A pallet wrapping robot's mast is folded forward for shipping and then lies in a recess between two welded steel walls; this part lines that recess and takes the mast's pressure, up to 3.1 kN, on to a cross tube below. Measure from the recess's front edge, the centreline and the tube's top: the walls' inner faces stand at 139 mm to either side, and welding may leave them up to 1 mm out. The tube lies from 1 to 31 mm behind the front edge, and the folded mast, 240 mm wide, must rest 3 mm above it. The neighbouring covers' top line starts 30 mm up and rises 1 in 5 to the rear. Each wall has M5 threads 87 and 150 mm back, 30 mm up. The upright mast's face is 178 mm back. 200 a year, indoors, sometimes wet.

The mast needs a hard floor 3 mm thick and the covers need their line continued, so one folded channel does both. It is 3 mm S235, laser-cut, folded with 3 mm inside radii and powder coated.

The load goes straight through the floor into the tube: 3,100 N over 240 × 30 mm is 0.4 MPa, so the plate hardly bends there.

The channel is 274 mm wide outside. That leaves 2 mm a side between the walls, and slotted shims at the screws fill it, 1 to 3 mm as the walls come out. Walls that welding has drawn in by 1 mm each stand just 276 mm apart. A 276 mm channel could then jam, with nothing left for the paint, about 0.1 mm a face, or for some 0.5 mm of error in folding; at 274 mm there are 2 mm for these. Two 5.5 mm holes in each flange meet the M5 threads.

The flanges' upper edges are cut to the 1 in 5 slope, flush with the covers. The plate runs from 1 to 174 mm behind the front edge and so stays 4 mm clear of the upright mast.

The part in FreeCAD (millimetres):

```python
"""Recess plate.

x runs to the rear from the recess's front edge, y from the centreline, z up from the ground: the tube's top is at z = 632.
"""

import FreeCAD as App
import Part
from FreeCAD import Vector

CLEAR = {3: 3.4, 4: 4.5, 5: 5.5, 6: 6.6, 8: 9, 10: 11, 12: 13}
HALF = 360
SHIM_T = 2  # play a side between the welded walls, filled by slotted shims
SEAM_Z = 662
SLOPE = 0.2
RECESS_Z, RECESS_HALF = 635, 139
RECESS_SCREWS = [(87, 662), (150, 662)]
MAST_X0 = 178


def roof(x):
    """Height of the neighbouring covers' top line at x."""
    return SEAM_Z + SLOPE * x


def round_bottom(solid, radius):
    """Round the two bottom edges that run along x."""
    box = solid.BoundBox
    edges = [e for e in solid.Edges
             if abs(e.CenterOfMass.z - box.ZMin) < 0.01 and abs(e.CenterOfMass.y) > 1]
    return solid.makeFillet(radius, edges)


x0, x1, half = 1, MAST_X0 - 4, RECESS_HALF - SHIM_T
t, bend = 3, 3  # sheet thickness and the bends' inside radius
bottom = RECESS_Z - t

side = Part.makePolygon([
    Vector(x0, -half, bottom),
    Vector(x1, -half, bottom),
    Vector(x1, -half, roof(x1)),
    Vector(x0, -half, roof(x0)),
    Vector(x0, -half, bottom),
])
outside = round_bottom(Part.Face(side).extrude(Vector(0, 2 * half, 0)), bend + t)
inside = round_bottom(
    Part.makeBox(x1 - x0 + 2, 2 * (half - t), 700 - RECESS_Z, Vector(x0 - 1, t - half, RECESS_Z)), bend)
plate = outside.cut(inside)

for x, z in RECESS_SCREWS:
    plate = plate.cut(Part.makeCylinder(CLEAR[5] / 2, 2 * HALF, Vector(x, -HALF, z), Vector(0, 1, 0)))

result = plate
Part.show(result)
```
